- Moves the gate of a vacuum airlock: draws it 1.1 straight off its rubber ring, then lowers it 34; the reverse to shut.
- Datum: middle of the shut gate on its sealing plane; x away from the ring, y along the gate, z up; mm.
- Gate: aluminium, nickel plated, back at x 21.5; it may be cut to take the wedge.
- Crank: axis along y at x 31.5, z -19, throw 19, half a turn through the gate side. Pin 6 across, from y -6.3 to 1.7.
- Steel room: back wall x 39.5, roof z 21.5, floor z -63. The specimen's way goes through the back wall from z -13 to 13, wider than the wedge. Below it, along the wall, a guide 2.55 deep is open from y -14.6 to 23.1; the lips in front of it reach in to y -11.6 and 22.
- Spring, 12 outside and 26 long, pushes up on a gate lug at x 31.5, y 11.5, z 16.5.
- Squeezing the ring takes about 1.1 kN, to be tested.
- High vacuum, no oil.
- One per microscope, 60 a year.

A gate that slid across its ring would scrape it, so the wedge's head leans 15°. Sliding 4.2 along the gate, it moves the gate by 4.2 × sin 15° = 1.1 square to the ring. The head is wider than its 12 mm neck and hooks into a channel in the gate, so it pulls as well as presses.

Tin bronze slides dry on nickel and steel. Sides and crank slot are milled; wire erosion then cuts the profile with its leaning head.

Dry, friction is about 0.2 at head and back wall, and 0.4 at the roof, where the gate's nickel rubs on steel. With 15° of lean and 11.3° of friction at the head, the crank pin must push 1,100 × (tan 26.3° + 0.2) / (1 - 0.4 × tan 26.3°) = 950 N. On 6 × 7.7 of pin that is 21 MPa. The slot is 6.04 high, which leaves the pin 0.04 of play.

A foot 2.5 thick runs in the guide at the back wall. It is 46.3 high, so it ends 0.1 short of roof and floor at either end of the 38 stroke. Shut, it bridges the opening in the wall, with 8.4 of its height above that and 11.9 below. A 12.5 pocket holds the spring.

The part in build123d (millimetres):

```python
"""Gate wedge."""

from math import cos, dist, radians, sin
from build123d import *

HOME = Location()
ADD, CUT = Mode.ADD, Mode.SUBTRACT


def heading(azimuth, rise=0):
    return (cos(radians(azimuth)) * cos(radians(rise)), sin(radians(azimuth)) * cos(radians(rise)), sin(radians(rise)))


def about(half, middle=0):
    return (middle - half, middle + half)


BEAM_X, BEAM_Y = -18, 280  # the optical axis
SPECIMEN_Z = 950


def on_beam(z):
    return Pos(BEAM_X, BEAM_Y, z)


SPECIMEN = on_beam(SPECIMEN_Z)
SLOT_Z = (-20, 6)
GATE_BODY_X = (145, 196)
GATE_DEPTH = 39.5
GATE_ROOM_LOW = -63
SLOT_MID = sum(SLOT_Z) / 2
CRANK_THROW = 19
CRANK_PIN = (6, 8)
GATE = SPECIMEN * Pos(GATE_BODY_X[0], 0, SLOT_MID)
GATE_SIZE = (166, 43)
RAMP_X = 9
RAMP_ANGLE = 15
WEDGE_HEAD, WEDGE_NECK, WEDGE_X, WEDGE_Y, WEDGE_TOP = (5, -12, 15.5), 6, (23, 37), (-6, 20), 16
WEDGE_FOOT_Y, WEDGE_FOOT_Z = (-14.5, 23), (GATE_ROOM_LOW + 2 * CRANK_THROW + 0.1, GATE_SIZE[1] / 2 - 0.1)
GATE_SPRING_X, GATE_SPRING_Y, GATE_SPRING_Z = 31.5, 11.5, -9.5
GATE_SPRING = GATE * Pos(GATE_SPRING_X, GATE_SPRING_Y, GATE_SPRING_Z)
ROD_SPRING = (12, 10, 26)
SKETCH_PLANE = {"x": Plane.YZ, "y": Plane.XZ, "z": Plane.XY}
STANDING = (Align.CENTER, Align.CENTER, Align.MIN)


def outline(points):
    """A closed sketch through (u, v) or (u, v, corner radius)."""
    corners = [p[:2] for p in points]
    area = sum(a[0] * b[1] - a[1] * b[0] for a, b in zip(corners, corners[1:] + corners[:1]))
    with BuildSketch() as sketch:
        Polygon(*(corners if area > 0 else corners[::-1]), align=None)
        for radius in sorted({p[2] for p in points if len(p) > 2 and p[2]}):
            fillet([v for v in sketch.vertices() if any(p[2:] == (radius,) and dist(p[:2], (v.X, v.Y)) < 1e-4 for p in points)], radius)
    return sketch.sketch


def prism(axis, points, span, mode=ADD, seat=HOME):
    """An outline in the other two axes, extruded over span along the axis."""
    start = -max(span) if axis == "y" else min(span)
    extrude(seat * SKETCH_PLANE[axis].offset(start).location * outline(points), abs(span[1] - span[0]), mode=mode)


def block(x, y, z, mode=ADD, r=0, axis="z", seat=HOME):
    """A block between limits; r rounds its edges along the axis."""
    u, v, span = {"x": (y, z, x), "y": (x, z, y), "z": (x, y, z)}[axis]
    prism(axis, [(u[0], v[0], r), (u[1], v[0], r), (u[1], v[1], r), (u[0], v[1], r)], span, mode, seat)


def boss(d, span, *places, mode=ADD):
    """A cylinder at each place, over span along its z."""
    with Locations(*[place * Pos(0, 0, min(span)) for place in places or [HOME]]):
        Cylinder(d / 2, abs(span[1] - span[0]), align=STANDING, mode=mode)


def bore(d, span, *places):
    boss(d, span, *places, mode=CUT)


def local(seat, places):
    return [seat.inverse() * place for place in places]


def wedge_head(back, play=0, run=0):
    """The leaning head of the wedge with its neck, as far as x = back; with play and run, the channel in which it slides."""
    (thick, low, high), (c, s, _) = WEDGE_HEAD, heading(RAMP_ANGLE)
    thick, low, high = thick + play, low - run - play, high + play
    head = [(RAMP_X + u * c + v * s, v * c - u * s) for u, v in ((thick, low), (0, low), (0, high), (thick, high))]
    under, over = ([(back, z), (RAMP_X + (thick + z * s) / c, z)] for z in (-WEDGE_NECK - 3 * play - run, WEDGE_NECK + 3 * play))
    return [(*under[0], 0), *[(round(x, 3), round(z, 3), 0.3 if play else 0.5) for x, z in (under[1], *head, over[1])], (*over[0], 0)]


# The crank pin works in the slot in its side, in line with the middle of the gate: 950 N squeeze the ring with 1.1 kN
with BuildPart() as part:
    low, high = WEDGE_FOOT_Z
    prism("y", [(WEDGE_X[1], low), (GATE_DEPTH, low), (GATE_DEPTH, high, 1), (WEDGE_X[1], high)], WEDGE_FOOT_Y)
    block(WEDGE_X, WEDGE_Y, (low, WEDGE_TOP))
    prism("y", wedge_head(WEDGE_X[0]), WEDGE_Y)
    block((0, WEDGE_X[1] - 1), (WEDGE_Y[0], WEDGE_Y[0] + CRANK_PIN[1]), about(CRANK_PIN[0] / 2 + 0.02), CUT, r=2.9, axis="y")
    bore(ROD_SPRING[0] + 0.5, (0, 35), *local(GATE, [GATE_SPRING]))

result = part.part
```
